Under the two long beams of a flooded towed vehicle run bundles of up to six rubber-sheathed leads, each 9 mm in diameter, which must stay put in the stream without being crushed. The holder sits against the underside of a beam's flange, 50 mm wide, and is fixed by one M6 screw into a thread 42 mm from the beam's inner face. It is fitted from below, after the leads are plugged in. The sea, down to 6,000 m, reaches everything; 56 pieces a year.

Six leads pack best as three by two, since a single row would need 54 mm and the flange has 50. The notch is 29 mm wide and 19.5 mm deep, a little more than 27 × 18, so the flange closes it like a lid and the leads are held but not squeezed.

With the screw fixed 42 mm out, the notch lies on the inner side, from 4.5 to 33.5 mm. That leaves 16.5 mm of solid material round the screw, which bears directly on the flange, so that tightening pinches no cable. The screw is still drawn up only lightly, with 2 N m beyond the drag of the nylon patch that locks its thread. That gives about 1.7 kN, or 21 MPa under its 12 mm washer; the 7 N m that a stainless M6 can take would press with about 74 MPa and crush the acetal.

The block is 50 × 30 × 20 mm. Acetal does not corrode and is smooth against the sheaths. All its edges lie in one profile, so 56 a year are milled from 20 mm sheet in nests. The notch's 4 mm corners suit a 6 mm cutter and are gentle on the leads. The notch's rims are rounded by 1 mm on both faces, where the leads enter and leave: square rims would chafe the loosely held sheaths in the stream. A rounding cutter follows each rim, and the block is turned over for the second. The only other operation is one 6.6 mm hole through the height.

The part in FreeCAD (millimetres):

```python
"""Cable cleat."""

import FreeCAD as App
import Part
from FreeCAD import Vector

BEAM_Y = 168
BEAM_W = 50
BEAM_TIP = BEAM_Y + BEAM_W
CLEAT_T = 20
CLEAT_H = 30
CLEAT_Y = (BEAM_Y, BEAM_TIP)
CLEAT_NOTCH = (172.5, 201.5, 19.5)
CLEAT_RIM_R = 1  # keeps the notch's rims from chafing the leads
CLEAT_SCREW_Y = 210
CLEARANCE = {3: 3.4, 4: 4.5, 5: 5.5, 6: 6.6, 8: 9, 10: 11, 12: 13.5, 16: 17}


def clear(at, along, screw, depth):
    return Part.makeCylinder(CLEARANCE[screw] / 2, depth, Vector(*at), Vector(*along))


def rounded_block(x, y, r):
    """A block as thick as the cleat, with its four upright edges rounded."""
    block = Part.makeBox(x[1] - x[0], y[1] - y[0], CLEAT_T, Vector(x[0], y[0], -CLEAT_T / 2))
    uprights = [e for e in block.Edges if e.BoundBox.ZLength > CLEAT_T / 2]
    return block.makeFillet(r, uprights)


CLEAT_HOLE = clear((CLEAT_SCREW_Y, -CLEAT_H, 0), (0, 1, 0), 6, CLEAT_H)


def make_cable_cleat():
    """Holds six leads under a beam's flange, which lies at y = 0. x counts from the vehicle's middle, so the beam's inner face is at x = 168."""
    cleat = rounded_block(CLEAT_Y, (-CLEAT_H, 0), 2)
    cleat = cleat.cut(rounded_block(CLEAT_NOTCH[:2], (-CLEAT_NOTCH[2], CLEAT_NOTCH[2]), 4))
    rims = []
    for e in cleat.Edges:
        c = e.CenterOfMass
        if (abs(abs(c.z) - CLEAT_T / 2) < 0.01
                and CLEAT_NOTCH[0] - 0.1 < c.x < CLEAT_NOTCH[1] + 0.1
                and c.y > -CLEAT_NOTCH[2] - 0.1):
            rims.append(e)
    cleat = cleat.makeFillet(CLEAT_RIM_R, rims)
    return cleat.cut(CLEAT_HOLE)


result = make_cable_cleat()
Part.show(result)
```
